A robot's vertical tool shaft slides up and down through the arm. Something at its upper end must stop it at the bottom of the stroke.

- Shaft: 20 mm outside, hollow, with ball grooves that may not be drilled or damaged.
- It lands on a flat washer, 22 mm inside and 38 mm outside, that sits on a rubber bumper.
- Near the bottom of the stroke it moves inside a 43 mm guard tube without touching it.
- It goes on last, after the cover, and must come off again with a hand key.
- Load: 670 N along the shaft, the lift drive's peak.
- It stays in sight, in dry indoor air. 400 a year.

The shaft may not be drilled, so the stop must grip by friction and come off with a key. I use a slit clamp collar, turned from C45 and nickel plated because it shows.

It is 40 mm across, which leaves 1.5 mm all round in the guard tube and covers the landing washer. The M4 clamp screw lies 14.5 mm from the axis, its head sunk to a seat, so that nothing sticks out into the tube. About 2 mm of wall remains between screw and shaft.

A height of 12 mm leaves 2 mm of metal above and below the 8 mm counterbore. The slit is 1.5 mm wide and cuts one side only, so the other acts as a hinge and roughly doubles the screw's force. At 3 kN of preload and a friction of 0.12, the grip is 3 × 2 × 2 × 0.12 = 1.4 kN, twice the load.

The part in FreeCAD (millimetres):

```python
"""Top collar."""

import FreeCAD as App
import Part
from FreeCAD import Vector

LEAD_IN = 0.5
CLEARANCE = {3: 3.4, 4: 4.5, 5: 5.5, 6: 6.6, 8: 9}
COUNTERBORE = {4: 8, 5: 9.5, 6: 11, 8: 14}
QUILL_D = 20
COLLAR_D, COLLAR_H, COLLAR_SCREW_X, COLLAR_SEAT, SLIT_W = 40, 12, -14.5, 5, 1.5
TOOL_D = 76
DOWN = Vector(0, 0, -1)


def plain_hole(d, depth):
    return Part.makeCylinder(d / 2, depth, Vector(0, 0, 0), DOWN)


def clamp_places(x, seat_y, heights):
    """Where the heads of a slit hub's screws bear; they go in from -y."""
    return [App.Placement(Vector(x, -seat_y, z), App.Rotation(Vector(1, 0, 0), 90)) for z in heights]


def clamp_holes(shape, size, x, seat_y, heights):
    head_d = COUNTERBORE[size]
    tools = [
        Part.makeCylinder(head_d / 2, TOOL_D),
        Part.makeBox(TOOL_D, head_d, TOOL_D, Vector(-TOOL_D, -head_d / 2, 0)),
        plain_hole(CLEARANCE[size], seat_y),
        plain_hole(size, TOOL_D),
    ]
    for place in clamp_places(x, seat_y, heights):
        for tool in tools:
            shape = shape.cut(tool.transformed(place.toMatrix()))
    return shape.removeSplitter()


collar = Part.makeCylinder(COLLAR_D / 2, COLLAR_H).cut(Part.makeCylinder(QUILL_D / 2, COLLAR_H))
rims = [e for e in collar.Edges if isinstance(e.Curve, Part.Circle)]
collar = collar.makeChamfer(LEAD_IN, rims)

slit = Part.makeBox(COLLAR_D, SLIT_W, COLLAR_H, Vector(-COLLAR_D, -SLIT_W / 2, 0))
collar = collar.cut(slit).removeSplitter()
collar = clamp_holes(collar, 4, COLLAR_SCREW_X, COLLAR_SEAT, [COLLAR_H / 2])

result = collar
Part.show(result)
```
